Swings a robot's thumb, through a gear that must slip on the shaft when the thumb is knocked. Heights from the gear's lower face:
- Brass gear: 16 mm bore, 19 mm recesses, with a web from 1.2 to 2.2 mm that is clamped between two friction faces.
- Below the web: a loose 0.8 mm washer that must turn with the shaft (opening 16.2 mm round, 11.2 across two flats), then two disc springs, 427 N in all.
- An M8 × 0.5 nut, 2 mm thick, stops on a spacer 1.2 mm long and 9 mm across. The spacer's upper end must stand at 0.55 mm.
- Ball bearing 6 × 10 × 3 mm, from 3.5 to 6.5 mm; the housing's roof is at 3.3 mm.
- The thumb's carrier has a 6 mm bore above 6.6 mm, and a 2 mm spring pin crosses it at 8.8 mm.
- An angle sensor at -3.1 mm reads a 4 × 2 mm magnet in the shaft.
- Slip torque up to 890 N mm, from gear teeth at 11.5 mm radius, which push sideways with up to 82 N; side load from the thumb about 19 N.
- 20 a year.

Clutch, bearing seat and drive to the thumb share one axis, so they are one turned piece of stainless 303.

A flange 18.6 mm across gives the upper friction face at 2.2 mm. Below it a 15.97 mm hub centres the gear. The hub's step at 0.55 mm stops the spacer, so the nut sets the springs' travel without adjustment. The distance from flange face to step is held to ±0.02 mm, because the springs must not go solid. Two flats, 11 mm across, turn the washer with the shaft and keep a slipping gear from loosening the nut.

A small collar carries the bearing's inner ring at 3.5 mm, and the 5.99 mm journal slides through it into the carrier. The cross pin's hole takes 890 / 6 = 148 N a side.

The thread ends at -2.65 mm, 0.45 mm above the sensor, and its end is bored for the magnet. A relief lets the thread run out before the step.

The model, in CadQuery:

```python
"""Swing shaft. The lower journal, pinned in the carrier, with the clutch's flange and thread, and the magnet of the swing's sensor in its end."""

import cadquery as cq

RING_PLAY = 0.01
MAGNET_D = 4
MAGNET_T = 2
THUMB_Z = 36
CARRIER_R = 10
SHAFT_PIN_Y = -8.1
SHAFT_PIN_D = 2
SHAFT_TOP = -6.1
SHAFT_BEARING = (6, 10, 3)
FLANGE_T = 0.6
BOSS_H = 0.4
COLLAR_W = 0.6
DECK_Z = THUMB_Z - CARRIER_R - BOSS_H - FLANGE_T
GEAR_Z = 19.1
GEAR_W = 3
CLUTCH_D, CLUTCH_AF, CLUTCH_T, CLUTCH_WEB, CLUTCH_PLAY = 16, 11, 0.8, 1, 0.03
CLUTCH_FLANGE = 18.6
CLUTCH_GAP = 0.15
DISC_SPRING, SPRING_CONE, SPRING_TRAVEL, SPRING_COUNT = (9.2, 18, 0.45), 0.6, 0.45, 2  # DIN 2093 C 18
NUT_D = 8
NUT_T = 2
NUT_RELIEF = (7.3, 0.75)
WEB_Z = GEAR_W - CLUTCH_T - CLUTCH_WEB
WASHER_Z = WEB_Z - CLUTCH_T
NUT_SEAT = WASHER_Z - SPRING_COUNT * DISC_SPRING[2] - SPRING_CONE + SPRING_TRAVEL
HUB_FACE = WASHER_Z + CLUTCH_GAP
SHAFT_END, MAGNET_SEAT = NUT_SEAT - NUT_T, MAGNET_T + 0.3


def swing_shaft_profile():
    """From the thread's end: hub of the gear, flange, collar and journal."""
    r, seat, top = (SHAFT_BEARING[0] - RING_PLAY) / 2, DECK_Z + FLANGE_T - SHAFT_BEARING[2] - GEAR_Z, THUMB_Z + SHAFT_TOP - GEAR_Z
    thread, hub, flange, face = NUT_D / 2, (CLUTCH_D - CLUTCH_PLAY) / 2, CLUTCH_FLANGE / 2, GEAR_W - CLUTCH_T
    root, wide = NUT_RELIEF
    return [(thread - 0.25, SHAFT_END), (thread, SHAFT_END + 0.25),
            (thread, HUB_FACE - wide), (root / 2, HUB_FACE - wide), (root / 2, HUB_FACE),
            (hub, HUB_FACE), (hub, face), (flange, face),
            (flange, GEAR_W), (r + COLLAR_W, GEAR_W), (r + COLLAR_W, seat), (r, seat), (r, top - 0.3), (r - 0.3, top)]


profile = swing_shaft_profile()
shaft = (
    cq.Workplane("XZ")
    .polyline([(0, SHAFT_END), *profile, (0, profile[-1][1])])
    .close()
    .revolve(360, (0, 0, 0), (0, 1, 0))
)

# flats of the hub
flat_y = (CLUTCH_AF / 2 + CLUTCH_D) / 2
flats = (
    cq.Workplane("XY", origin=(0, 0, SHAFT_END))
    .pushPoints([(0, -flat_y), (0, flat_y)])
    .rect(2 * CLUTCH_D, CLUTCH_D - CLUTCH_AF / 2)
    .extrude(WEB_Z + CLUTCH_GAP - SHAFT_END)
)

# cross hole of the pin
pin = (
    cq.Workplane("XZ", origin=(0, 0, THUMB_Z + SHAFT_PIN_Y - GEAR_Z))
    .circle(SHAFT_PIN_D / 2)
    .extrude(CLUTCH_D, both=True)
)

# seat of the magnet
magnet = (
    cq.Workplane("XY", origin=(0, 0, SHAFT_END))
    .circle((MAGNET_D + 0.05) / 2)
    .extrude(MAGNET_SEAT)
)

result = shaft.cut(flats).cut(pin).cut(magnet)
```
